Two track rollers carry a toothed, curved channel on an arm plate, and their position sets how deeply its teeth mesh with a pinion. This part mounts one roller so that its axis can be shifted by at least 0.5 mm each way and then locked by an M12 screw in the plate. From the plate's face, the roller's inner ring (20 mm bore, 25 wide) lies at 15 to 40 mm. Between 2 and 6 mm the channel's lips leave an opening only 27 mm wide, centred on the roller. The roller takes 3.1 kN across its axis. 240 a year, for a linty weaving mill.

An eccentric sleeve gives a fine shift with no slots that could slip. The roller's seat is concentric with the outside, and the 12.2 mm screw hole is 0.75 mm off centre. Turning the sleeve moves the roller by up to 0.75 mm each way.

A collar of 25 mm diameter and 15 mm length sets the roller's distance from the plate. It passes between the channel's lips with 1 mm on each side, and stays centred there because it moves with the roller.

Two flats, 22 mm across and 10 long, take a spanner for setting. The seat ends 0.2 mm short of the roller's inner ring, so the screw's washer clamps the ring and, through it, the collar against the plate.

C45 suits the load. At its thinnest, beside the offset hole, the wall is 3.1 mm. The sleeve is turned and parted off, and the flats and offset hole follow on the mill.

The part in FreeCAD (millimetres):

```python
"""Roller sleeve. Its bore is off centre. It is turned by its flats until a gauge on both rollers meets the pinion's shaft, and its screw then clamps it."""

import FreeCAD as App
import Part
from FreeCAD import Vector

TRACK_ROLLER_BORE = 20
TRACK_ROLLER_W = 25
SLEEVE_COLLAR = 15
SLEEVE_D, SLEEVE_BORE, SLEEVE_THROW, SLEEVE_FLATS, SLEEVE_FLATS_L = 25, 12.2, 0.75, 22, 10  # eccentric, to set the mesh
EDGE = 0.5  # the chamfer on each outer corner

SLEEVE_L = SLEEVE_COLLAR + TRACK_ROLLER_W - 0.2

collar = Part.makeCylinder(SLEEVE_D / 2, SLEEVE_COLLAR)
journal = Part.makeCylinder((TRACK_ROLLER_BORE - 0.02) / 2, SLEEVE_L)
sleeve = collar.fuse(journal).removeSplitter()

# both rims of the collar and the far end of the journal
rims = [
    e for e in sleeve.Edges
    if isinstance(e.Curve, Part.Circle)
    and (abs(e.Curve.Radius - SLEEVE_D / 2) < 0.001 or abs(e.CenterOfMass.z - SLEEVE_L) < 0.001)
]
sleeve = sleeve.makeChamfer(EDGE, rims)

for x in (-SLEEVE_FLATS / 2 - SLEEVE_D, SLEEVE_FLATS / 2):
    sleeve = sleeve.cut(Part.makeBox(SLEEVE_D, SLEEVE_D, SLEEVE_FLATS_L, Vector(x, -SLEEVE_D / 2, 0)))

sleeve = sleeve.cut(Part.makeCylinder(SLEEVE_BORE / 2, SLEEVE_L + 2, Vector(0, -SLEEVE_THROW, -1)))

result = sleeve
Part.show(result)
```
